A breaker's latch shaft is turned 16 degrees by a push on this part, and a spring turns it back within milliseconds. 3,000 a year. Heights are from the shaft's axis, x from the breaker's middle.
- Shaft: 16 mm, with a flat 6 mm in front of the axis from x 62.5 to 109.5 and M4 threads at x 74 and 98.
- Pushed from the front by a solenoid, 60 N at x 105, 40 below, and by a button at x 71, 50 below.
- The return spring, 7 mm outside, presses from behind at x 86, 47 below. A fixed 4 mm pin through it passes this part.
- One interlock slide, x 63.5 to 66.5, blocks it from behind: its top rises from 60.5 to 54 below the axis. At rest it must not touch. Another blocks at x 104.5 to 110.5, 46 to 55 below.

All the pushes arrive on one plane, so a flat plate screwed to the shaft's flat is enough: 46 × 66 × 1.5 mm, laser cut from S235 and zinc plated. It weighs about 35 g, which matters because the spring has to swing it back quickly.

The solenoid's 60 N acts about 35 mm below the edge of the shaft's flat. That bends a section of 46 × 1.5 with 60 × 35 / 17.3 = 121 MPa, well within mild steel.

The width, x 63 to 109, reaches button, solenoid and both interlocks. The lower edge is 59 below the axis: 1.5 mm above the resting slide, and 5 mm past its top once it has risen.

The fixed pin passes through a slot 5.5 high and 4.5 wide. At 16 degrees the tilted plate needs about 4.6 mm of height round a 4 mm pin, so a round 4.5 hole would bind. The narrow width leaves metal at both sides for the spring to press on.

The part in CadQuery (millimetres):

```python
"""Paddle. Its origin lies on the half-shaft's axis."""

import cadquery as cq

CLEAR = {3: 3.4, 4: 4.5, 5: 5.5, 6: 6.6, 8: 9, 10: 11, 12: 13.5, 16: 17.5}
HALF_SHAFT = (60, 321)
RELEASE_PIN = (96, 274)
PADDLE_XS, PADDLE_T, PADDLE_FLAT, PADDLE_BOTTOM, PADDLE_SCREW_XS = (63, 109), 1.5, 6, 262, (74, 98)
PADDLE_SPRING_X = 86
PADDLE_SLOT = (5.5, 4.5)

bottom = PADDLE_BOTTOM - HALF_SHAFT[1]

paddle = (
    cq.Workplane("XZ", origin=(0, -PADDLE_FLAT, 0))
    .moveTo(PADDLE_XS[0], bottom)
    .rect(PADDLE_XS[1] - PADDLE_XS[0], 7 - bottom, centered=False)
    .extrude(PADDLE_T)
    .edges("|Y")
    .fillet(3)
    .pushPoints([(x, 0) for x in PADDLE_SCREW_XS])
    .circle(CLEAR[4] / 2)
    .cutThruAll()
    .pushPoints([(PADDLE_SPRING_X, RELEASE_PIN[1] - HALF_SHAFT[1])])
    .slot2D(*PADDLE_SLOT, angle=90)
    .cutThruAll()
)

result = paddle
```
